- Top cover of a gripper that people may bump into. It also anchors the robot's lead.
- Datum: gripper axis; fingertips z = 0; lead side +x.
- Carrier plate: top z = 139.5; four 11.6 mm posts at x, y = ±17.
- Flange board, on the carrier: underside z = 140.5, out to x = 37. The lead's socket on it reaches up to z = 145.
- Cover screws, 2.2 mm: on the diagonals, radius 39.4, from above through the carrier into the cover below.
- Adapter disc: 63 mm across, underside z = 147.5. Robot's face: z = 157.5.
- Light band below: radius 45, top z = 134, with a tongue at radius 42.9 to 43.8 rising 1.1 mm. It is missing for y = ±13.7 on the lead side, where the lower cover continues up to z = 129.5.
- Lead: 4.8 mm, leaves at +x, sloping up 35°, under a metal clamp (the cable cap) 12.4 mm wide. The clamp's underside rises at the same slope from x = 36.8, z = 147.5. Its 2.2 mm screws are at x = 35.8, y = ±9.8, its ears' underside at z = 152.5.
- A pull on the lead must not reach its plug.
- 1,500 a year.

A rounded cover with wells, seats and a notch calls for moulding, and the volume pays for the tool. PA6-GF30 takes knocks and thread-forming screws. The wall is about 2 mm, with drafted sides and a large radius round the top edge where hands meet it.

The top stops at z = 156, 1.5 mm below the robot. A dish of 32 mm radius takes the adapter, and its floor has holes for the four posts. The cover screws sit in 7 mm wells whose bosses stand on the carrier, so tightening them does not bend the shell.

The lead lies in a half-round saddle that follows its 35° slope. Three ribs, 0.3 mm high, bite into the jacket while the clamp presses from above, so a pull ends here. A thin wall across the notch keeps chips out of the head.

On the lead side a bulge reaches down past the band to meet the lower cover. Elsewhere a groove takes the band's tongue and hides the joint.

CAD program (CadQuery, mm):

```python
"""Head ring."""

import math
import cadquery as cq

DRAFT = 1  # degrees, on moulded walls
WALL = 2  # round dish, notch and saddle
HEAD_R, HEAD_TOP, HEAD_EDGE_R, HEAD_TAPER = 45, 156, 5, 1.8
BAND_Z, BAND_END_Y, BAND_TONGUE = (129.5, 134), 13.4, 1.1
TONGUE_R = (42.9, 43.8)
BAND_PLAY = 0.3
ROOM_R = 42.9  # inside the head
BULGE_X = 46.9
BULGE_HALF = 10.4
BULGE_R = 5.6
BULGE_BLEND = 3
DISH_R, DISH_Z = 32, 147.3  # the recess for the adapter
HEAD_SCREW_R, WELL_D, WELL_Z = 39.4, 7, 142
NOTCH_HALF, NOTCH_Z, NOTCH_R = 6.4, 146.4, 3
NOTCH_FLARE_X, NOTCH_MOUTH = (42.3, 48), (12.6, 144.4, 6)  # the mouth: half width, height of its floor, corner radius
CHEEK_X, NOTCH_WALL = 39.2, (1.5, 0.3)  # the wall at the cheeks' inner end: its thickness, and its gap under the cap
CAP_X = (33, 44.6)
CAP_NOSE_R = 2
CAP_SLOPE = 35
CAP_SCREW, EAR_Z, EAR_R = (35.8, 9.8), (152.5, 154), 2.8
LEAD_D = 4.8
LEAD_NIP = 0.4
LEAD_X = (37.5, 43)
SADDLE_X, SADDLE_RIBS_X, SADDLE_RIB = 38.6, (39.4, 40.7, 42), (0.6, 0.3)  # the ribs' width and height
PILOT_D = 1.8
PASS_D = 2.5
CARRIER_TOP = 139.5
MOUNT_AT = 17
POST_D = 11.6
FLANGE_BOARD_Z = 140.5
FAR = 70  # beyond every piece
SIDES = (-1, 1)
HEAD_SCREWS = [(sx * HEAD_SCREW_R / math.sqrt(2), sy * HEAD_SCREW_R / math.sqrt(2)) for sx in SIDES for sy in SIDES]
MOUNTS = [(sx * MOUNT_AT, sy * MOUNT_AT) for sx in SIDES for sy in SIDES]
CAP_LOW_Z = DISH_Z + 0.2


def at_x(x):
    """A workplane across x: its axes are y and z."""
    return cq.Workplane("YZ", origin=(x, 0, 0))


def at_y(y):
    """A workplane across y: its axes are x and z, and it faces -y."""
    return cq.Workplane("XZ", origin=(0, y, 0))


def at_z(z):
    return cq.Workplane("XY", origin=(0, 0, z))


def tan(degrees):
    return math.tan(math.radians(degrees))


def block(x, y, z):
    """A box between two values on each axis."""
    return cq.Workplane("XY", origin=(x[0], y[0], z[0])).box(x[1] - x[0], y[1] - y[0], z[1] - z[0], centered=False)


def drafted_pin(start, end, d):
    """A boss or a core pin of diameter d at its free end, which widens toward its start."""
    length = math.dist(start, end)
    way = cq.Vector(*end) - cq.Vector(*start)
    return cq.Workplane(obj=cq.Solid.makeCone(d / 2 + tan(DRAFT) * length, d / 2, length, cq.Vector(*start), way))


def drafted_slot(x, z, width, height):
    """A slot round both cap screws, which widens upward."""
    length, spread = 2 * CAP_SCREW[1] + width, 2 * height * tan(DRAFT)
    return (
        cq.Workplane("XY", origin=(x, 0, z))
        .slot2D(length, width, 90)
        .workplane(offset=height)
        .slot2D(length + spread, width + spread, 90)
        .loft(ruled=True)
    )


def prism(plane, points, depth):
    """An outline drawn on a plane and extruded."""
    return plane.polyline(points).close().extrude(depth)


def turned(points):
    """An outline of (radius, height) revolved about z."""
    return cq.Workplane("XZ").polyline(points).close().revolve(360, (0, 0, 0), (0, 1, 0))


def u_outline(top_half, top, half, floor, radius):
    """A U between two heights, with its lower corners rounded."""
    points = [(-top_half, top), (-half, floor), (half, floor), (top_half, top), (-top_half, top)]
    return cq.Sketch().polygon(points).vertices("<Y").fillet(radius).reset()


def head_plan(plane, inset=0):
    """The round head with its bulge on the lead side, at the light band."""
    x, corner_x, corner_y = BULGE_X - inset, BULGE_X - BULGE_R, BULGE_HALF - BULGE_R
    # The blend's centre, seen from the head's centre and from the bulge's corner
    reach, to_head, to_corner = math.hypot(corner_x, corner_y), HEAD_R + BULGE_BLEND, BULGE_R + BULGE_BLEND
    head_angle = math.atan2(corner_y, corner_x) + math.acos((to_head**2 + reach**2 - to_corner**2) / (2 * to_head * reach))
    corner_angle = math.atan2(to_head * math.sin(head_angle) - corner_y, to_head * math.cos(head_angle) - corner_x)
    ax = corner_x + (BULGE_R - inset) * math.cos(corner_angle)
    ay = corner_y + (BULGE_R - inset) * math.sin(corner_angle)
    bx, by = (HEAD_R - inset) * math.cos(head_angle), (HEAD_R - inset) * math.sin(head_angle)
    return (
        plane.moveTo(x, -corner_y)
        .lineTo(x, corner_y)
        .tangentArcPoint((ax, ay), relative=False)
        .tangentArcPoint((bx, by), relative=False)
        .tangentArcPoint((bx, -by), relative=False)
        .tangentArcPoint((ax, -ay), relative=False)
        .tangentArcPoint((x, -corner_y), relative=False)
        .close()
    )


def head_form(inset=0):
    """The head ring's outside, or a form that lies inset under it."""
    return (
        head_plan(at_z(BAND_Z[0]), inset)
        .extrude(HEAD_TOP - inset - BAND_Z[0], taper=HEAD_TAPER)
        .faces(">Z")
        .edges()
        .fillet(HEAD_EDGE_R - inset - 0.4)
    )


def band_gap():
    """Where the head ring leaves room for the light band."""
    return block((-FAR, FAR), (-FAR, FAR), (BAND_Z[0] - 5, BAND_Z[1])).cut(block((0, FAR), (-BAND_END_Y, BAND_END_Y), (0, HEAD_TOP)))


def band_rebate():
    """The groove in head ring and lower cover that takes the band's tongues."""
    low, high = BAND_Z[0] - BAND_TONGUE - 0.1, BAND_Z[1] + BAND_TONGUE + 0.1
    inner, outer = ROOM_R - 0.5, TONGUE_R[1] + BAND_PLAY
    groove = turned([(inner, low), (outer, low), (outer, high), (inner, high)])
    return groove.cut(block((0, FAR), (-BAND_END_Y, BAND_END_Y), (0, HEAD_TOP)))


def notch_outline(half, floor, radius):
    """A U that is open at the top."""
    top = HEAD_TOP + 2
    return u_outline(half + (top - floor) * tan(DRAFT), top, half, floor, radius)


def notch_wall():
    """Across the notch and up to the cap: it keeps chips and wires off the flange board, on both sides of the lead."""
    (thickness, gap), (heel_x, heel_z), low = NOTCH_WALL, cap_slope(CAP_LOW_Z), NOTCH_Z - 1
    top = lambda x: (x, heel_z + (x - heel_x) * tan(CAP_SLOPE) - gap)
    lean = (top(CHEEK_X)[1] - low) * tan(2 * DRAFT)
    return prism(at_y(FAR), [(CHEEK_X, low), (CHEEK_X + thickness, low), top(CHEEK_X + thickness - lean), top(CHEEK_X + lean)], 2 * FAR)


def head_notch():
    """The opening for the robot's lead under the cable cap, with its flared mouth."""
    start, throat = DISH_R + WALL + 0.6, (NOTCH_HALF, NOTCH_Z, NOTCH_R)
    sections = zip((start, *NOTCH_FLARE_X), (throat, throat, NOTCH_MOUTH))
    outlines = [notch_outline(*sizes).moved(cq.Location((0, 0, x))) for x, sizes in sections]
    return at_x(0).placeSketch(*outlines).loft(ruled=True).cut(notch_wall())


def lead_plane():
    """Across the lead at its jacket's end, with z outward and y up. The lead lies along the cap's underside, which nips it."""
    x, z = cap_slope(CAP_LOW_Z)
    axis_z = z + (LEAD_X[0] - x) * tan(CAP_SLOPE) - (LEAD_D / 2 - LEAD_NIP) / math.cos(math.radians(CAP_SLOPE))
    return cq.Workplane(cq.Plane(origin=(LEAD_X[0], 0, axis_z), xDir=(0, 1, 0), normal=(1, 0, tan(CAP_SLOPE))))


def lead_groove():
    """The half-round seat of the lead in the saddle, with the ribs that bite into its jacket."""
    width, height = SADDLE_RIB
    trough = lambda r: lead_plane().workplane(offset=-1.5).placeSketch(u_outline(r, LEAD_D / 2, r, -r, r - 0.01)).extrude(10.5)
    seat = trough(LEAD_D / 2)
    for x in SADDLE_RIBS_X:
        seat = seat.cut(block((x - width / 2, x + width / 2), (-FAR, FAR), (0, HEAD_TOP)))
    return [trough(LEAD_D / 2 - height), seat]


def head_hollows():
    """All that is sunk into the head ring from above."""
    top = HEAD_TOP + 2
    dish = turned([(0, DISH_Z), (DISH_R, DISH_Z), (DISH_R + 0.15, HEAD_TOP - 0.6), (DISH_R + 2.75, top), (0, top)])
    low_half, top_half = NOTCH_HALF + 0.1, NOTCH_HALF + 0.3
    passage = prism(at_x(DISH_R - 2), [(-top_half, top), (-low_half, DISH_Z), (low_half, DISH_Z), (top_half, top)], 5)
    seat = drafted_slot(CAP_SCREW[0], EAR_Z[0], 2 * EAR_R + 0.3, top - EAR_Z[0])
    wells = [drafted_pin((*at, top), (*at, WELL_Z), WELL_D - 0.5) for at in HEAD_SCREWS]
    return [dish, passage, seat, *wells]


def cap_nose(angle):
    """x and z of a point round the nose's centre; at 90 degrees it lies above it."""
    return (
        CAP_X[1] - CAP_NOSE_R + CAP_NOSE_R * math.cos(math.radians(angle)),
        HEAD_TOP - CAP_NOSE_R + CAP_NOSE_R * math.sin(math.radians(angle)),
    )


def cap_slope(z):
    """The point at height z on the underside, which follows the lead upward and meets the nose."""
    x, top = cap_nose(CAP_SLOPE - 90)
    return x - (top - z) / tan(CAP_SLOPE), z


ring = head_form().cut(head_form(HEAD_R - ROOM_R)).cut(band_gap()).cut(band_rebate())

# Inside: the dish for the adapter, the screw wells, the seats of the cable cap, the notch's cheeks and the lead's saddle
inner = turned([(0, DISH_Z - WALL), (DISH_R + WALL, DISH_Z - WALL), (DISH_R + WALL + 0.2, HEAD_TOP), (0, HEAD_TOP)])
for at in HEAD_SCREWS:
    inner = inner.union(drafted_pin((*at, HEAD_TOP), (*at, CARRIER_TOP), WELL_D + 2))

web_height = HEAD_TOP - DISH_Z + WALL
web_spread = 2 * web_height * tan(DRAFT)
web = (
    cq.Workplane("XY", origin=(DISH_R + WALL + 1, 0, DISH_Z - WALL))
    .rect(4, 5)
    .workplane(offset=web_height)
    .rect(4 + web_spread, 5 + web_spread)
    .loft(ruled=True)
)
for angle in (45, 135, 225, 315):
    inner = inner.union(web.rotate((0, 0, 0), (0, 0, 1), angle))

inner = inner.union(drafted_slot(CAP_SCREW[0] - 0.6, EAR_Z[0] - WALL, 2 * EAR_R + 3.4, HEAD_TOP - EAR_Z[0] + WALL))
for s in SIDES:
    inner = inner.union(drafted_pin((CAP_SCREW[0], s * CAP_SCREW[1], EAR_Z[0]), (CAP_SCREW[0], s * CAP_SCREW[1], DISH_Z - 0.5), 5))
inner = inner.union(at_x(CHEEK_X).placeSketch(notch_outline(NOTCH_HALF + WALL, NOTCH_Z - WALL, NOTCH_R + WALL)).extrude(8))
half, low = LEAD_D / 2 + WALL, FLANGE_BOARD_Z + 1
saddle = [(SADDLE_X, low), (BULGE_X, low + (BULGE_X - SADDLE_X) * tan(CAP_SLOPE)), (BULGE_X, NOTCH_Z + 1), (SADDLE_X, NOTCH_Z + 1)]
inner = inner.union(prism(at_y(half), saddle, 2 * half))
inner = inner.intersect(head_form(1.2))

ring = ring.union(inner)
for hollow in [*head_hollows(), head_notch(), *lead_groove()]:
    ring = ring.cut(hollow)

holes = (
    at_z(CARRIER_TOP - 1)
    .pushPoints(MOUNTS)
    .circle(POST_D / 2 + 0.2)
    .pushPoints(HEAD_SCREWS)
    .circle(PASS_D / 2)
    .pushPoints([(CAP_SCREW[0], s * CAP_SCREW[1]) for s in SIDES])
    .circle(PILOT_D / 2)
    .extrude(HEAD_TOP - CARRIER_TOP)
)

result = ring.cut(holes)
```
